Turned at 2.5 N m by either a size 2 cross driver (ISO 8764) or a 1.2 x 6.5 mm blade, this M5 screw works a cable clamp: its tip presses on a copper face that yields at 250 MPa, and a tapped steel frame 3.65 mm thick travels along it. The frame starts 0.5 mm from the copper and moves 7.6 mm towards the head, while the screw stays at one depth. Its head turns in a plastic cradle 9.4 mm across, behind a 6.8 mm opening that it must not pass, even when it pushes there to drive the frame back. We need 300,000 a year, for dry control cabinets.

At this volume the screw is cold headed and thread rolled from boron steel wire, then hardened to class 10.9 and zinc plated. The length follows from the clamp: 0.5 mm of gap, 3.65 of frame, 7.6 of travel and 0.8 of unthreaded neck make 12.55, so I take 13 mm.

The torque gives about 2.5 / (0.2 x 0.005) = 2500 N. A flat tip 4 mm across spreads this to 200 MPa. An oiled thread may bring 3300 N and 260 MPa, but a flat tip sinks in only at about three times the copper's yield.

The head is 9 mm across, twice the 4.5 mm blank, which heads well. It overlaps the opening by 1.1 mm all round. It is 3.5 mm high to hold a cross recess 2.5 mm deep at the wings and 3.1 at the point. A slot 1.5 mm wide and 1.1 deep runs right across for the blade. A 0.2 mm radius under the head eases the corner.

The part in FreeCAD (millimetres):

```python
"""Clamp screw. The origin lies under the head; the shank points to -z."""

import math

import FreeCAD as App
import Part
from FreeCAD import Vector

THREAD, LEAD = 5, 0.8
SCREW_L, BLANK_D, TIP_CHAMFER, NECK_R = 13, 4.5, 0.25, 0.2
HEAD_D, HEAD_H, CROWN, HEAD_R = 9, 3.5, 0.3, 0.3  # the rim lies behind the 6.8 mm opening
DRIVE_SLOT_W, DRIVE_SLOT_DEPTH = 1.5, 1.1
CROSS_SPAN, CROSS_W, TICK_R, TICK_W = 4.8, 1.1, 2, 0.4
CROSS_DEPTH, CONE_D, CONE_TIP_D, CONE_POINT = 2.5, 2.4, 2.3, 0.6  # as deep as an ISO 4757 size 2 recess


def recess(height):
    """The cross seen along the screw, with a fine groove between each two wings."""
    wings = [
        Part.makeBox(CROSS_SPAN, CROSS_W, height, Vector(-CROSS_SPAN / 2, -CROSS_W / 2, 0)),
        Part.makeBox(CROSS_W, CROSS_SPAN, height, Vector(-CROSS_W / 2, -CROSS_SPAN / 2, 0)),
    ]
    outline = Part.makePolygon([Vector(0, -TICK_W / 2, 0), Vector(TICK_R, 0, 0),
                                Vector(0, TICK_W / 2, 0), Vector(0, -TICK_W / 2, 0)])
    tick = Part.Face(outline).extrude(Vector(0, 0, height))
    ticks = [tick.rotated(Vector(0, 0, 0), Vector(0, 0, 1), angle) for angle in (45, 135, 225, 315)]
    return wings[0].multiFuse(wings[1:] + ticks).removeSplitter()


def arc(center, start, end):
    """The shorter arc about center from start to end."""
    radius = (start - center).Length
    middle = center + ((start - center) + (end - center)).normalize() * radius
    return Part.Arc(start, middle, end).toShape()


# Crown of the head, an arc from the rim up to the recess's lip
rim = Vector(HEAD_D / 2, 0, HEAD_H - CROWN)
lip = Vector(CONE_D / 2, 0, HEAD_H)
chord = lip - rim
sagitta = CROWN / 10
crown_r = chord.Length ** 2 / (8 * sagitta) + sagitta / 2
crown_center = (rim + lip) * 0.5 + Vector(chord.z, 0, -chord.x).normalize() * (sagitta - crown_r)

# Rounding between the head's side and the crown
round_x = HEAD_D / 2 - HEAD_R
round_z = crown_center.z + math.sqrt((crown_r - HEAD_R) ** 2 - (round_x - crown_center.x) ** 2)
round_center = Vector(round_x, 0, round_z)
side_top = Vector(HEAD_D / 2, 0, round_z)
crown_start = crown_center + (round_center - crown_center).normalize() * crown_r

neck_start = Vector(BLANK_D / 2, 0, -NECK_R)
neck_end = Vector(BLANK_D / 2 + NECK_R, 0, 0)
under_head = Vector(HEAD_D / 2 - HEAD_R, 0, 0)
side_bottom = Vector(HEAD_D / 2, 0, HEAD_R)

edges = Part.makePolygon([
    lip,
    Vector(CONE_TIP_D / 2, 0, HEAD_H - CROSS_DEPTH),
    Vector(0, 0, HEAD_H - CROSS_DEPTH - CONE_POINT),
    Vector(0, 0, -SCREW_L),
    Vector(BLANK_D / 2 - TIP_CHAMFER, 0, -SCREW_L),
    Vector(THREAD / 2, 0, 2 * TIP_CHAMFER - SCREW_L),
    Vector(THREAD / 2, 0, -LEAD),
    Vector(BLANK_D / 2, 0, -LEAD),
    neck_start,
]).Edges
edges += [
    arc(Vector(BLANK_D / 2 + NECK_R, 0, -NECK_R), neck_start, neck_end),
    Part.makeLine(neck_end, under_head),
    arc(Vector(HEAD_D / 2 - HEAD_R, 0, HEAD_R), under_head, side_bottom),
    Part.makeLine(side_bottom, side_top),
    arc(round_center, side_top, crown_start),
    arc(crown_center, crown_start, lip),
]
section = Part.Face(Part.Wire(edges))
screw = section.revolve(Vector(0, 0, 0), Vector(0, 0, 1), 360)

drive_slot = Part.makeBox(HEAD_D + 1, DRIVE_SLOT_W, DRIVE_SLOT_DEPTH + 1,
                          Vector(-(HEAD_D + 1) / 2, -DRIVE_SLOT_W / 2, HEAD_H - DRIVE_SLOT_DEPTH))
screw = screw.cut(drive_slot)
screw = screw.cut(recess(CROSS_DEPTH + 1).translated(Vector(0, 0, HEAD_H - CROSS_DEPTH)))

result = screw
Part.show(result)
```
